The free tip of a robot's crosswise beam sweeps through the hall at up to 1.7 m/s, and its sawn end needs a smooth closure that looks finished. Measure heights from the beam's middle and depths from its rail seats. The end is 140 mm high and reaches from 1 mm in front of the seats to 70 mm behind them; above 62 mm it is stepped, and reaches only 18 mm behind them. It has two M5 threads, 12 mm deep, at 46 mm above and below the middle and 63.5 mm behind the seats. The upper rail's lower edge is 54.5 mm up, and the rail begins 7 mm from the end. Beyond the tip 100 mm are free. The cap must stand oil mist, 40 °C and a knock. 300 a year, every one visible.

A rounded shell suits a part that may touch someone. It takes away the edges, not the blow: at 1.7 m/s the whole carriage is behind it, so the tip's path must be fenced off. It leans from 44 mm out at the top toward 81 mm at the foot, with corners of 18 and 26 mm radius and 4.5 mm on the other edges. It is 80 mm deep and stands 4 mm proud of the beam's front and 5 mm proud of its back.

I mould it in ABS, which is tough and comes out of the tool with its finished surface. To keep the tool cheap enough for 300 a year, every feature lies along the beam, so the tool opens straight, without slides. The sides have 1° of draft.

The wall is 3 mm. The screws sit at the bottom of two wells, 10 mm wide, so their heads bear close to the beam and lie deep inside. The wells' walls are only 2 mm at the bottom, with rounded roots, to limit sink marks. Draft thickens them to 2.6 mm at the nose, so faint lines may show on the back there; a fine texture in the tool hides them. A lip 12 mm long laps over the beam's front and ends 1 mm below the upper rail.

The rim ends level with the sawn end. Joints of up to 3 mm stay round the beam, and over the step in its back the cap alone leaves a slot 5 mm high and 54 mm long, which doesn't look finished. A moulded wall across it would trap the tool's core. So before the cap goes on, a self-adhesive strip of black NBR foam, which stands oil, is stuck on the degreased step. It is 8 mm high, 10 mm wide and 52 mm long, and stands 1 mm past the beam's end, so that the rim presses it back. From the step at 62 mm it reaches the roof's top at 70 mm, and leaves only the 2 mm joint at the beam's back. The strip goes on the parts list as a bought part and the fine texture on the tool's order; the fence is asked of the designer of the robot's cell.

The part in build123d (millimetres):

```python
"""Crosswise cap. From the beam's end: x along it, y up, z toward the arms from the rail seats."""

import math
from collections import namedtuple
from build123d import *

RIGHT = (1, 0, 0)
LEFT = (-1, 0, 0)
UP = (0, 0, 1)
DOWN = (0, 0, -1)
CUT = Mode.SUBTRACT


def pair(half, middle=0):
    return (middle - half, middle + half)


CLEAR = {3: 3.4, 4: 4.5, 5: 5.5, 6: 6.6, 8: 9, 10: 11, 16: 18}  # ISO 273 medium
COUNTERBORE = {3: 6.5, 4: 8, 5: 10, 6: 11, 8: 15}
Guide = namedtuple("Guide", "w h waist screw screw_l head sink height gap block_w block_l steel_l along across deep")
GUIDE_15 = Guide(15, 15, 11, 4, 16, 7.5, 5.3, 28, 4.3, 34, 61.4, 39.4, 26, 26, 5)
CROSS_H = 140
CROSS_D = 70
CROSS_PAD = 13
CROSS_PAD_V = 46
CROSS_RAIL_V = 62
CROSS_CAP_OUTLINE = [(0, -76), (0, 70), (-44, 69, 18), (-81, -74.5, 26)]
CROSS_CAP_PROUD, CROSS_CAP_WALL, CROSS_CAP_LIP, CROSS_CAP_EDGE, DRAFT = 5, 3, 12, 4.5, 1
CROSS_CAP_INNER_EDGE, WELL_HALF, WELL_WALL, WELL_ROOT, WELL_FLOOR_R = 2, 5, 2, 1.5, 0.5  # its inside corners are all rounded


def seat(origin, up=UP, along=None):
    return Location(Plane(origin, x_dir=along, z_dir=up))


def turn_points(before, corner, after, radius):
    """Where an arc of that radius leaves the first leg, its middle, and where it joins the second."""
    a, b = (before - corner).normalized(), (after - corner).normalized()
    half = math.radians(a.get_angle(b)) / 2
    reach = radius / math.tan(half)
    return corner + a * reach, corner + (a + b).normalized() * (radius / math.sin(half) - radius), corner + b * reach


def centre_line(corners, closed=False):
    """Lines through the corners (x, y), with an arc at each (x, y, radius)."""
    points = [Vector(c[0], c[1]) for c in corners]
    turns = [turn_points(points[k - 1], p, points[(k + 1) % len(points)], c[2]) if c[2:] and c[2] else (p, None, p) for k, (p, c) in enumerate(zip(points, corners))]
    edges = []
    for k, (start, middle, end) in enumerate(turns):
        if middle is not None:
            edges.append(Edge.make_three_point_arc(start, middle, end))
        following = turns[(k + 1) % len(turns)][0]
        if (closed or k + 1 < len(turns)) and (following - end).length > 1e-4:
            edges.append(Edge.make_line(end, following))
    return Wire(edges)


def outline(corners, *windows):
    with BuildSketch(mode=Mode.PRIVATE) as sketch:
        add(Face(centre_line(corners, True)))
        for window in windows:
            add(Face(centre_line(window, True)), mode=CUT)
    return sketch.sketch_local


def oblong(x0, x1, y0, y1, radius=0):
    return [(x0, y0, radius), (x1, y0, radius), (x1, y1, radius), (x0, y1, radius)]


def slab(corners, start, end, plane=Plane.XY, windows=(), mode=Mode.ADD):
    """An outline on a plane, extruded from start to end along the plane's normal."""
    extrude(plane.offset(start) * outline(corners, *windows), end - start, dir=plane.z_dir, mode=mode)


def rods(points, d, length, way=UP, mode=Mode.ADD):
    with Locations(*[seat(p, way) for p in points]):
        Cylinder(d / 2, length, align=(Align.CENTER, Align.CENTER, Align.MIN), mode=mode)


def holes(points, d, depth, way=DOWN):
    rods(points, d, depth, way, CUT)


def screw_holes(points, size, depth, way=DOWN, sink=0):
    holes(points, CLEAR[size], depth, way)
    if sink:
        holes(points, COUNTERBORE[size], sink, way)


def inset(corners, by):
    """The corners of a convex outline, drawn anticlockwise, moved in."""
    points = [Vector(c[0], c[1]) for c in corners]
    normals = [Vector(-(b - a).Y, (b - a).X).normalized() for a, b in zip(points, points[1:] + points[:1])]
    moved = [p + (normals[k - 1] + normals[k]) * (by / (1 + normals[k - 1].dot(normals[k]))) for k, p in enumerate(points)]
    return [(p.X, p.Y) for p in moved]


def cross_cap_body(wall, radius):
    """The crosswise cap's outside, or with a wall taken off, its hollow. Every side has draft toward the nose."""
    side = [(*p, c[2] - wall) if c[2:] else (0, p[1]) for p, c in zip(inset(CROSS_CAP_OUTLINE, wall), CROSS_CAP_OUTLINE)]
    low, high, slope = wall - CROSS_D - CROSS_CAP_PROUD, CROSS_CAP_PROUD - wall, 100 * math.tan(math.radians(DRAFT))
    with BuildPart(mode=Mode.PRIVATE) as body:
        slab(side, low, high)
        slab([(0, low), (0, high), (-100, high - slope), (-100, low + slope)], -CROSS_H, CROSS_H, Plane.XZ, mode=Mode.INTERSECT)
        fillet([edge for edge in body.edges() if edge.center().X < -1 and edge.bounding_box().size.Z < 10], radius)
    return body.part


wall, z, half = CROSS_CAP_WALL, CROSS_PAD / 2 - CROSS_D, WELL_HALF + WELL_WALL
with BuildPart() as hollow:
    add(cross_cap_body(wall, CROSS_CAP_INNER_EDGE))
    for v in pair(CROSS_PAD_V):  # wells for its two screws
        extrude(Plane.YZ * outline([(v - half, z - 20), (v + half, z - 20), (v + half, z + half, half - 1), (v - half, z + half, half - 1)]), 100, dir=LEFT, taper=-DRAFT, mode=CUT)
        fillet([edge for edge in hollow.edges(Select.NEW) if edge.center().X < -1], WELL_ROOT)
with BuildPart() as cap:  # a foam strip on the beam's step closes the slot under its roof
    add(cross_cap_body(0, CROSS_CAP_EDGE))
    add(hollow.part, mode=CUT)
    extrude(Plane.YZ * outline(oblong(0, CROSS_RAIL_V - GUIDE_15.w / 2 - 1, CROSS_CAP_PROUD - wall, CROSS_CAP_PROUD)), CROSS_CAP_LIP, dir=RIGHT, taper=DRAFT)
    screw_holes([(0, v, z) for v in pair(CROSS_PAD_V)], 5, wall, LEFT)
    for v in pair(CROSS_PAD_V):
        extrude(Plane.YZ.offset(-wall) * outline(oblong(*pair(WELL_HALF, v), z - 8, z + WELL_HALF, 4)), 100, dir=LEFT, taper=-DRAFT / 2, mode=CUT)
        fillet(cap.faces(Select.LAST).sort_by(Axis.X)[-1].outer_wire().edges(), WELL_FLOOR_R)

result = cap.part
```
